A patrol robot's six wheels and its camera neck each turn on a short vertical shaft driven by a servo; design that shaft, 350 a year. Measured along the axis from the face of the plate that it turns, it meets a 20 mm lip seal at 7.5 to 12.5 mm, two bearings of 17 mm bore at 15 to 25 and 51 to 61 mm with a loose sleeve between them, an M17 x 1 locknut 9 mm high, and the servo's 6 mm thick tongue from 70.3 mm. The plate has a 12.02 mm centre hole and four 4.5 mm holes on a 28 mm circle. A 3 mm stop pin, 22 mm off the axis, midway between two of these holes and at right angles to the tongue, must reach a groove that starts at 7 mm, and in the neck a 50 mm seal runs round the shaft's end at 0.5 to 4.5 mm. The worst load is 255 N sideways, 143 mm beyond the plate's face, with 320 N along the axis and 6 N m of torque, outdoors.

The side load sets the steel. At the middle of the lower bearing it bends the shaft with 255 × 163 = 41.6 N m, which is 86 MPa in 17 mm. 42CrMo4 takes that with room for the sharp step beside the seat.

The shaft is turned, with seal land, seats and thread in one chucking so that they run true to each other. A 50 mm flange, 6 mm thick, gives the plate a broad face and the neck's seal its running surface. It holds four M4 threads and the pressed stop pin. An 11.98 mm pilot, 4 mm long, centres the plate.

The 20 mm seal land ends 15 mm up, and this step is the lower bearing's shoulder. The locknut can then clamp both inner rings and the sleeve against it. A 2 mm undercut lets the thread run out before the upper seat. The top has a slot 6.06 mm wide and 4 mm deep for the tongue. Zinc plating keeps off rust. Bearing seats of 17 mm, the bearings' own bore, would leave no play, and a coat of 5 to 8 µm would add 0.010 to 0.016 mm to that, so the shaft wouldn't slide into the inner rings. The seats, and the stretch between them over which the lower ring must pass, are therefore drawn at 16.988 mm and turned to 16.983 to 16.994 mm (g6). The thread's crests, at most 16.974 mm in 6g, pass too. Under zinc, whose thickness varies, g6 would leave the lathe only 0.005 mm, so the plater caps the shaft from the step up. This bare end is greased, and lies between the lip seal and the servo's O-ring.

The part in build123d (millimetres):

```python
"""Spindle. The face of the plate that it turns lies at z = 143, and the servo's end is up."""

import math
from build123d import *

DOWN = (0, 0, -1)
CUT = Mode.SUBTRACT


def sin(degrees):
    return math.sin(math.radians(degrees))


def cos(degrees):
    return math.cos(math.radians(degrees))


def pair(half, centre=0):
    return (centre - half, centre + half)


def circle_of(count, diameter, start=0, centre=(0, 0)):
    turns = [start + 360 * k / count for k in range(count)]
    return [(centre[0] + diameter / 2 * cos(a), centre[1] + diameter / 2 * sin(a)) for a in turns]


LEAD_IN = 0.5
BEARINGS = {"6001": (12, 28, 8), "6003": (17, 35, 10), "688": (8, 16, 5), "6800": (10, 19, 5), "6806": (30, 42, 7)}
FORK_TOP = 143
LOWER_BEARING = 158
UPPER_BEARING = 194
SPINDLE_SEAL = (20, 35, 5)
FLANGE_D, FLANGE_T, SPINDLE_TOP, SPINDLE_PILOT, TONGUE, TONGUE_H = 50, 6, 217, 12, 6, 4
FLANGE_SCREWS = circle_of(4, 28, 45)
STOP_R = 22


def level(z):
    return Plane.XY.offset(z)


def at_z(z, spots):
    return [(x, y, z) for x, y in spots]


def facing(spot, way):
    return Location(Plane(spot, z_dir=way))


def outline(corners):
    """A face through corners (u, v) or (u, v, r): r rounds that corner, a negative r chamfers it."""
    points, ends, edges = [Vector(*c[:2]) for c in corners], [], []
    for k, p in enumerate(points):
        r = corners[k][2] if len(corners[k]) > 2 else 0
        a, b = (points[k - 1] - p).normalized(), (points[(k + 1) % len(points)] - p).normalized()
        half = a.get_angle(b) / 2
        back = r * cos(half) / sin(half) if r > 0 else -r
        ends.append((p + a * back, p + (a + b).normalized() * (r / sin(half) - r) if r > 0 else None, p + b * back))
    for (start, middle, end), following in zip(ends, ends[1:] + ends[:1]):
        if middle is not None:
            edges.append(Edge.make_three_point_arc(start, middle, end))
        elif (end - start).length > 1e-6:
            edges.append(Edge.make_line(start, end))
        if (following[0] - end).length > 1e-6:
            edges.append(Edge.make_line(end, following[0]))
    face = Face(Wire(edges))
    return face if face.normal_at().Z > 0 else -face


def oblong(u0, u1, v0, v1, r=0):
    return outline([(u0, v0, r), (u1, v0, r), (u1, v1, r), (u0, v1, r)])


def turned(corners):
    """The half section (radius, z) of a round piece, to revolve about z."""
    return Plane.XZ * outline(corners)


def holes(spots, way, d, depth, lead_in=0, mode=CUT):
    """Holes from spots on a face whose normal is way; added, they are bosses."""
    mouth = [(d / 2, -lead_in), (d / 2 + lead_in, 0)] if lead_in else [(d / 2, 0)]
    tool = Solid.revolve(turned([(0, 0), (0, -depth), (d / 2, -depth), *mouth]), 360, Axis.Z)
    add([facing(spot, way) * tool for spot in spots], mode=mode)


def block(x0, x1, y0, y1, z0, z1, r=0, mode=Mode.ADD):
    extrude(level(z0) * oblong(x0, x1, y0, y1, r), z1 - z0, mode=mode)


bore, _, width = BEARINGS["6003"]
r, pilot, flange, nut = bore / 2, SPINDLE_PILOT / 2 - 0.01, FORK_TOP + FLANGE_T, UPPER_BEARING + width
seat = r - 0.006  # the middle of g6; capped from the step up while the rest is zinc plated
with BuildPart() as spindle:
    revolve(turned([(0, FORK_TOP - 4), (pilot, FORK_TOP - 4, -LEAD_IN), (pilot, FORK_TOP), (FLANGE_D / 2, FORK_TOP, -LEAD_IN), (FLANGE_D / 2, flange, -LEAD_IN),
                    (SPINDLE_SEAL[0] / 2, flange, 0.5), (SPINDLE_SEAL[0] / 2, LOWER_BEARING, -LEAD_IN), (seat, LOWER_BEARING), (seat, nut - 2), (r - 0.8, nut - 2),
                    (r - 0.8, nut), (r, nut), (r, SPINDLE_TOP, -0.8), (0, SPINDLE_TOP)]))  # M17 x 1 for the locknut
    block(-bore, bore, *pair(TONGUE / 2 + 0.03), SPINDLE_TOP - TONGUE_H, SPINDLE_TOP, mode=CUT)
    holes(at_z(FORK_TOP, FLANGE_SCREWS), DOWN, 4, FLANGE_T)
    holes([(0, -STOP_R, FORK_TOP)], DOWN, 2.98, FLANGE_T)

result = spindle.part
```
